A 60 kg rack UPS is held by ears at its front, and further back by a cleat on each side wall that runs in the rack's side rail. Please design the cleat.

Measure from its middle on the wall, x along the case and z up. The wall has M4 threads at x ±10, z ±17 mm. The rail takes a plate 60 mm long and 76 mm high. The case is 432 mm wide and has to pass between posts 450 mm apart, so the cleat may stand out 9 mm at most. The case is slid in on it, so nothing may project beyond its outer face.

As the worst case, let the two cleats take all the weight: 60 × 9.81 / 2 = 294 N downward on each. They work indoors, dry, at up to 40 °C. We need 8,000 a year.

The cleat must carry 294 N and hide its screw heads within 9 mm of the wall. I make it a shallow dish of 2 mm DC01 steel. Its floor, 38 × 54 mm, lies on the wall, and its rim, 60 × 76 mm, stands 4 mm off it.

An M4 pan head is 3.1 mm high. On the 2 mm floor it ends 5.1 mm from the wall, while the rim's outer face is at 6 mm, so the heads lie 0.9 mm below it and catch on nothing. Over both cleats the case measures 432 + 2 × 6 = 444 mm, which leaves 3 mm a side between the posts.

The load acts on the rim, about 5 mm out from the wall. It pulls on the lower two screws with only 294 × 5 / 34 = 43 N together.

At 8,000 a year a progressive die pays: it forms the dish, pierces the four 4.5 mm holes and blanks the outline. The finish is zinc plating, as paint would rub off in the rail.

CAD program (CadQuery, mm):

```python
"""Rail cleat, from its middle on the wall: x runs along the case, y up (the brief's z), and z out from the wall."""

import cadquery as cq

CLEARANCE = {3: 3.4, 4: 4.5, 5: 5.5}
CLEAT, CLEAT_FLOOR, CLEAT_T, CLEAT_DISH = (60, 76), (38, 54, 2), 2, 4  # the dish is as deep as one blow forms true
CLEAT_HOLES = (20, 34)


def panel(w, h, r):
    """Rectangle with rounded corners."""
    return cq.Sketch().rect(w, h).vertices().fillet(r)


def form(z, w, h, r, rise):
    """Flat-bottomed form with walls at 45 degrees, going from z toward the wall."""
    foot = cq.Plane(origin=(0, 0, z), xDir=(1, 0, 0), normal=(0, 0, -1))
    return (
        cq.Workplane(foot)
        .placeSketch(panel(w + 2 * rise, h + 2 * rise, r + rise))
        .extrude(rise, taper=45)
    )


holes = (
    cq.Workplane("XY")
    .rect(*CLEAT_HOLES, forConstruction=True)
    .vertices()
    .circle(CLEARANCE[4] / 2)
    .extrude(CLEAT_DISH)
)

cleat = (
    cq.Workplane("XY", origin=(0, 0, CLEAT_DISH))
    .placeSketch(panel(*CLEAT, 5))
    .extrude(CLEAT_T)
    .union(form(CLEAT_DISH, *CLEAT_FLOOR, CLEAT_DISH))
    .cut(form(CLEAT_DISH + CLEAT_T, *CLEAT_FLOOR, CLEAT_DISH))
    .cut(holes)
)

result = cleat
```
